Under the fore hatch of a floating turbine, people need a floor to stand on and a bilge pump needs a base. Ring frames 19.05 mm thick stand at 0, 1,000, 2,000 and 3,000 mm along the hull, with flat tops 700 mm below its axis; between their rising sides there are 1,374 mm at that height, and the floor is slid in lengthwise through them. The 24 kg pump has feet 12 mm thick, held by M16 x 30 bolts at 2,295 and 2,705 mm along and at 410 and 540 mm left of the middle. A ladder 420 mm wide stands on the middle line at 677 to 696 mm. The bilge below is damp. One is needed a year.

Strength hardly matters here. A 1.5 kN load midway between frames bends a 1,360 mm wide, 19.05 mm plate to about 5 MPa. The bolts matter more: 18 mm of each M16 passes the pump's foot, and nobody can hold a nut in the bilge. S355 plate of 19.05 mm takes that thread whole.

So it is one flat piece, cut from plate, then drilled and tapped for the four bolts. A width of 1,360 mm leaves 7 mm on each side as it slides through the frames, and 20 mm corner radii help it past them.

Its length is 2,995 mm. Each end covers 7 mm of the last frame's top and leaves 12 mm bare for the weld.

CAD program (OpenSCAD, mm):

```openscad
// Fore floor. The origin is the middle of its underside, 1,500 mm along from the first frame, which stands at station 4,500.
// y runs along the hull, and left of the middle is -x.

$fn = 96;

T19 = 19.05;
FLOOR_W = 1360;
FLOOR_L = 2995;
FLOOR_R = 20;
PLANT_BACK = -600;
PLINTH = 60;
PUMP = [250, 350, 300, 7000];  // width, length, height and station
FLOOR_Y = 6000;  // station
BOLT_D = 16;
eps = 0.1;

// Bolt holes in the plinth of a unit of the plant, about its middle.
module feet(size) {
    for (i = [-1, 1], k = [-1, 1])
        translate([i * (size[0] / 2 - PLINTH), k * (size[1] + PLINTH) / 2, -eps])
            cylinder(d = BOLT_D, h = T19 + 2 * eps);
}

difference() {
    linear_extrude(T19)
        offset(r = FLOOR_R)
            square([FLOOR_W - 2 * FLOOR_R, FLOOR_L - 2 * FLOOR_R], center = true);

    translate([PLANT_BACK + PUMP[0] / 2, PUMP[3] - FLOOR_Y, 0])
        feet(PUMP);
}
```
